This leg walks: a crank carries it round while a fixed peg guides it. Datum is the crank pin's axis at the leg's inner rim; x outward, y rearward, z up.

- Crank pin: 3 mm throw; 7 mm across to x 5, then 6 mm to x 8.5. An 8 mm washer-head screw goes into its end and must not clamp the leg.
- Guide peg: 5.9 mm, to x 4, between 8 and 14 mm above the pin as the crank turns.
- Body recess, from the crankshaft's axis: 27 mm above, 15 ahead, 30 behind. Outward, 32 mm is free.
- Foot: drops over an ankle centred on x 12.7, y 9. Its seat is 44.6 mm below the pin, in a socket of 13.5 × 15.6 mm that takes the ankle; its sleeve is 11.2 × 12.5 mm inside and 7.5 deep. It must snap on for good.

A child pushes the sole, 58.6 mm down, with 20 N; the peg then sees up to 146 N, when it is 8 mm above the pin. Indoor toy, 200,000 a year.

The pin, peg and screw all lie along x, so I leave the leg open on its inner side and mould it in ABS without slides. The visible skin is 1.6 mm thick.

The hub has a stepped bore, 7.25 then 6.2 mm, and ends at x 8.2. The pin stands 0.3 mm beyond it, so the screw's washer seats on the pin and the leg stays free. A well over the hub lets the screw in from outside.

Two 1.4 mm ribs, 6.3 mm apart, form the peg's slot. The 146 N would spread them, so cross ribs at two heights tie them to the shell.

The ankle ends in a channel-shaped tenon. Slits free its two flanks as arms that carry barbs, 13.8 mm across. Entering the 12.5 mm sleeve, each bends 0.65 mm. With 1.2 mm thickness and 7.2 mm length, the strain is 3 × 1.2 × 0.65 / (2 × 7.2²) = 2.3%, acceptable once in ABS.

The part in FreeCAD (millimetres):

```python
"""Front leg left."""

import math
import FreeCAD as App
import Part
from FreeCAD import Vector

LEG_WALL = 1.6
RIB = 1.2
SKIN_DRAFT, DRAFT = 1.5, 0.7  # degrees: sculpted faces; bosses, ribs and recesses
PLAY = 0.15  # a side, between mouldings
GUIDE_D = 6
LEG_X = 22.5
POST_END = 31
POST_D = 6
STEP_END, STEP_D = 27.5, 7  # thick roots of the crank pins
SLOT_RIBS = (8.4, 13)
BRACE_T = 1.4
GROOVE_W, GROOVE_DEPTH = 1, 0.4
LEG_WELL_D, KNEE_D, KNEE_X = 9.4, 11, 23.5
ANKLE_X, ANKLE_SIZE, TENON_SIZE, TENON_L = 12.7, (13, 15), (11, 12.8), 10.6
BARB, TENON_SLIT = 0.5, (3.4, 4.7)
ANKLE_PIP = (1.2, 0.7, 5)  # diameter, height, place above the paw's seat
FRONT_LEG = dict(
    top=([(21, -3, 2.4), (19.5, 10, 2.3), (14, 19.5, 2.3), (5, 23.3, 2.3), (-4, 20.7, 2.3), (-10, 11, 2.2), (-11, 0, 2.2), (-6, -10, 2.4), (5, -16, 2.5), (16, -14, 2.5)], 22.3, (3.5, -1, 0.08, 0.08)),
    limbs=[[(-2, -8, 17.5, 18.5, 8), (-10, -5, 20.6, 21, 7), (-18, 0, 22.2, 21.7, 5.5), (-25, 3.3, 22.8, 21.7, 5)]],
    shin=[(-18.5, 4, 21.6, 20.9, 4), (-29, 3.9, 21.4, 20.6, 4), (-36, 2.6, 18.8, 19.9, 4)],
    flap=[(9, -22), (11.5, -30), (16, -31.5), (17, -22)], flap_x=21.4,
    lines=[[(-5.5, 25), (-3.7, 19), (-3.6, 14), (-4.4, 8), (-2.5, 2.5)], [(2, 2.5), (7, 2.7), (13, -0.5), (23, -3.5)]],
    knee=(10.5, -18), cross=45, ankle_y=9, length=58.6)
RIM_SLANT = [(0, -9), (4, -25)]  # (x, z): the inner rim leans out below the torso
PAW_SEAT = 14
PAW_SLEEVE = 7.5


def tan(degrees):
    return math.tan(math.radians(degrees))


def polar(radius, degrees, about=(0, 0)):
    return about[0] + radius * math.cos(math.radians(degrees)), about[1] + radius * math.sin(math.radians(degrees))


def grown(points, by):
    """An anticlockwise outline, moved outward."""
    ps, out = [Vector(*p) for p in points], []
    for a, p, b in zip(ps[-1:] + ps, ps, ps[1:] + ps[:1]):
        s, t = (p - a).normalize(), (b - p).normalize()
        q = p + Vector(s.y + t.y, -s.x - t.x, 0) * (by / (1 + s.dot(t)))
        out.append((q.x, q.y))
    return out


def oblong(at, length, width, degrees=0):
    """The corners of a rectangle about a place."""
    return [polar(b * width / 2, degrees + 90, polar(a * length / 2, degrees, at)) for a, b in ((-1, -1), (1, -1), (1, 1), (-1, 1))]


def polygon(corners):
    return Part.makePolygon(corners + corners[:1])


def spline(points, **options):
    curve = Part.BSplineCurve()
    curve.interpolate(points, **options)
    return curve.toShape()


def slab(points, start, end, draft=DRAFT):
    """A prism along x, from an outline in (y, z), that widens by its draft from start to end."""
    far = grown(points, abs(end - start) * tan(draft))
    return Part.makeLoft([polygon([Vector(x, *p) for p in ps]) for x, ps in ((start, points), (end, far))], True, True)


def post(at, start, end, d, draft=DRAFT, lead=0):
    """A round boss or hole along x, d across at its start. A lead chamfers a boss there; a negative one opens a hole's mouth."""
    length, way = abs(end - start), math.copysign(1, end - start)
    rows = [(0, 0), (d / 2 - lead, 0)]
    if lead:
        rows.append((d / 2 + abs(lead) * tan(draft), abs(lead)))
    rows += [(d / 2 + length * tan(draft), length), (0, length)]
    base = Vector(start, *at)
    # The seam lies at 45 degrees, where the braces and the knee's cross hide it
    face = Part.Face(polygon([base + Vector(way * h, *polar(r, 45)) for r, h in rows]))
    return face.revolve(base, Vector(way, 0, 0), 360)


def stripe(line, width, start, end):
    """A band that follows a line in side view, drawn along x."""
    path = spline([Vector(start, *p) for p in line])
    places = [path.getParameterByLength(path.Length * k / 8) for k in range(9)]
    left, right = [[path.valueAt(u) + path.tangentAt(u).cross(Vector(way * width / 2, 0, 0)) for u in places] for way in (1, -1)]
    rim = Part.Wire([
        spline(left),
        Part.LineSegment(left[-1], right[-1]).toShape(),
        spline(right),
        Part.LineSegment(right[0], left[0]).toShape(),
    ])
    return Part.Face(rim).extrude(Vector(end - start, 0, 0))


def pillow(rows, height, crown, inset=0, steps=13):
    """A smooth body that rises along x from an outline to a crown, with draft; it starts just behind x = 0. inset gives a parallel skin."""
    cu, cv, flat_u, flat_v = crown
    base = [Vector(u, v, 0) for u, v, _ in rows]
    top = [Vector(cu + flat_u * (p.x - cu), cv + flat_v * (p.y - cv), 0) for p in base]
    runs, fulls = [(p - q).Length for p, q in zip(base, top)], [r[2] for r in rows]
    run, full = sum(runs) / len(rows), sum(fulls) / len(rows)
    knots = [0.0]
    for p, q in zip(base, base[1:] + base[:1]):
        knots.append(knots[-1] + (q - p).Length)
    wires = []
    for k in range(-1, steps + 1):
        out, up = polar(1, 90 * k / steps)
        size = (abs(out) ** full + abs(up) ** full) ** (1 / full)
        out, up = out / size, up / size
        rise = min(max(up, 0), 1)
        slope = math.atan2(run * rise ** (full - 1), height * abs(out) ** (full - 1))
        ring = [q + (p - q) * ((1 - rise ** n) ** (1 / n) * (1 - tan(SKIN_DRAFT) * height * up / r)) for p, q, r, n in zip(base, top, runs, fulls)]
        along = [((b - p).normalize() + (p - a).normalize()).normalize() for a, p, b in zip(ring[-1:] + ring, ring, ring[1:] + ring[:1])]
        x, aside = height * up - inset * math.sin(slope), inset * math.cos(slope)
        points = [Vector(x, p.x - t.y * aside, p.y + t.x * aside) for p, t in zip(ring, along)]
        wires.append(Part.Wire([spline(points, PeriodicFlag=True, Parameters=knots)]))
    return Part.makeLoft(wires, True, False, False, 8)


def rounded(a, p, b, radius):
    """The arc that rounds the corner p between a and b."""
    s, t = (a - p).normalize(), (b - p).normalize()
    half, middle = s.getAngle(t) / 2, (s + t).normalize()
    reach = radius / math.tan(half)
    return Part.Arc(p + s * reach, p + middle * (radius / math.sin(half) - radius), p + t * reach)


def limb(rows, inset=0):
    """A channel-shaped length of leg, lofted down through its rows; its flanks and both ends have draft along x."""
    wires = []
    for k, (z, front, rear, x, radius) in enumerate(rows):
        end, lean = (k == len(rows) - 1) - (k == 0), x * tan(SKIN_DRAFT)
        a, b, c, d = [Vector(-3, front + inset, 0), Vector(x - inset, front + inset + lean, 0), Vector(x - inset, rear - inset - lean, 0), Vector(-3, rear - inset, 0)]
        first, second = rounded(a, b, c, radius - inset), rounded(b, c, d, radius - inset)
        wire = Part.Wire([
            Part.LineSegment(a, first.StartPoint).toShape(),
            first.toShape(),
            Part.LineSegment(first.EndPoint, second.StartPoint).toShape(),
            second.toShape(),
            Part.LineSegment(second.EndPoint, d).toShape(),
            Part.LineSegment(d, a).toShape(),
        ])
        wire.Placement = App.Placement(Vector(0, 0, z + end * inset), App.Rotation(Vector(0, 1, 0), -SKIN_DRAFT * end))
        wires.append(wire)
    return Part.makeLoft(wires, True, False, False, 8)


def leg_rows(leg):
    """The leg's lengths below its top: upper parts, shin, and the tenon for the paw."""
    seat, y = PAW_SEAT - leg["length"], leg["ankle_y"]
    row = lambda z, size, radius: (z, y - size[1] / 2, y + size[1] / 2, ANKLE_X + size[0] / 2, radius)
    return [*leg["limbs"], [*leg["shin"], row(seat, ANKLE_SIZE, 4)]], [row(z, TENON_SIZE, 3.2) for z in (seat + 3, seat - TENON_L)]


def leg_room(leg):
    lengths, tenon = leg_rows(leg)
    room = pillow(*leg["top"], LEG_WALL)
    for rows in lengths:
        room = room.fuse(limb(rows, LEG_WALL))
    room = room.fuse(limb([(z + way * 3, *rest) for (z, *rest), way in zip(tenon, (1, -1))], RIB))
    return room.fuse(post(leg["knee"], KNEE_X - LEG_WALL - 0.3, 8, KNEE_D - 2 * LEG_WALL))


def leg_inside(leg):
    """All that lies on the torso's side of the leg's rim."""
    seat, ankle = PAW_SEAT - leg["length"], ANKLE_X - ANKLE_SIZE[0] / 2
    rim = [(0, 60), *RIM_SLANT, (ankle, seat + 2), (ANKLE_X - TENON_SIZE[0] / 2, seat - 0.2), (ANKLE_X - TENON_SIZE[0] / 2, -90)]
    face = Part.Face(polygon([Vector(x, -60, z) for x, z in [(-40, 60), (-40, -90), *rim[::-1]]]))
    return face.extrude(Vector(0, 120, 0))


def tenon_slits(leg):
    seat, (near, far) = PAW_SEAT - leg["length"], TENON_SLIT
    return [slab(oblong((leg["ankle_y"] + way * (near + far) / 2, seat - TENON_L / 2 - 0.8), far - near, TENON_L + 0.4), ANKLE_X + 2, ANKLE_X + 7) for way in (1, -1)]


HUB_END = POST_END - LEG_X - 0.3  # the post stands proud, so that its screw can't clamp the leg


def leg_shell(leg):
    lengths, tenon = leg_rows(leg)
    shell = pillow(*leg["top"])
    core = pillow(*leg["top"], GROOVE_DEPTH)
    for line in leg["lines"]:
        shell = shell.cut(stripe(line, GROOVE_W, -1, 25).cut(core))
    for rows in (*lengths, tenon):
        shell = shell.fuse(limb(rows))
    shell = shell.fuse(slab(leg["flap"], leg["flap_x"], leg["flap_x"] - 2, 3))
    # Knee disc with its cross
    knee = leg["knee"]
    shell = shell.fuse(post(knee, KNEE_X, 14, KNEE_D, 2, lead=0.3))
    recess = post(knee, KNEE_X + 1, KNEE_X - 0.5, KNEE_D - 2.2, 0)
    for turn in (0, 90):
        recess = recess.cut(slab(oblong(knee, KNEE_D, 1.7, leg["cross"] + turn), KNEE_X + 2, KNEE_X - 1, 0))
    recess = recess.cut(post(knee, KNEE_X + 2, KNEE_X - 1, 2 * 1.7, 0))
    shell = shell.cut(recess)
    # Barbs that catch under the paw's sleeve
    seat = PAW_SEAT - leg["length"]
    catch, tip = seat - PAW_SLEEVE - 0.1, seat - TENON_L + 0.5
    for way in (1, -1):
        flank, crest = (leg["ankle_y"] + way * (TENON_SIZE[1] / 2 + by) for by in (-0.45, BARB))
        shell = shell.fuse(slab([(flank - way * 0.5, tip), (flank, tip), (crest, catch - 0.4), (crest, catch), (flank - way * 0.5, catch)][::way], 6, ANKLE_X + 2, -DRAFT))
    shell = shell.cut(leg_room(leg))
    shell = shell.cut(leg_inside(leg))
    shell = shell.cut(tenon_slits(leg))
    # Ejector pips on the rim, over the paw
    (pip_d, pip_h, up), (above, ankle), rim = ANKLE_PIP, lengths[-1][-2:], ANKLE_X - ANKLE_SIZE[0] / 2
    for k, way in ((1, 1), (2, -1)):
        y = ankle[k] + (above[k] - ankle[k]) * up / (above[0] - seat) + way * (LEG_WALL / 2 + 0.2)
        shell = shell.fuse(post((y, seat + up), rim - 0.4 - pip_h, rim, pip_d, 0, lead=0.2))
    # Hub under the screw's well; the guide slot, ribbed to the shell
    inner = [post((0, 0), 0, HUB_END, STEP_D + 2.4, SKIN_DRAFT), post((0, 0), HUB_END - 2, 25, LEG_WELL_D + 2 * RIB)]
    inner += [slab(oblong((way * (GUIDE_D / 2 + PLAY + BRACE_T / 2), 14), BRACE_T, 24), 0.3, 25, 0.6) for way in (1, -1)]
    inner += [slab(oblong((way * 13.4, z), 20, RIB - 0.2), 0.6, 25, 0.6) for way in (1, -1) for z in SLOT_RIBS]
    within = pillow(*leg["top"], LEG_WALL / 2)
    for solid in inner:
        shell = shell.fuse(solid.common(within))
    return shell.cut([
        post((0, 0), 0, STEP_END - LEG_X + 0.4, STEP_D + 0.25, -DRAFT, lead=-0.4),
        post((0, 0), HUB_END, 1, POST_D + 0.2),
        post((0, 0), HUB_END, 26, LEG_WELL_D - 0.3),
    ])


result = leg_shell(FRONT_LEG)
Part.show(result)
```
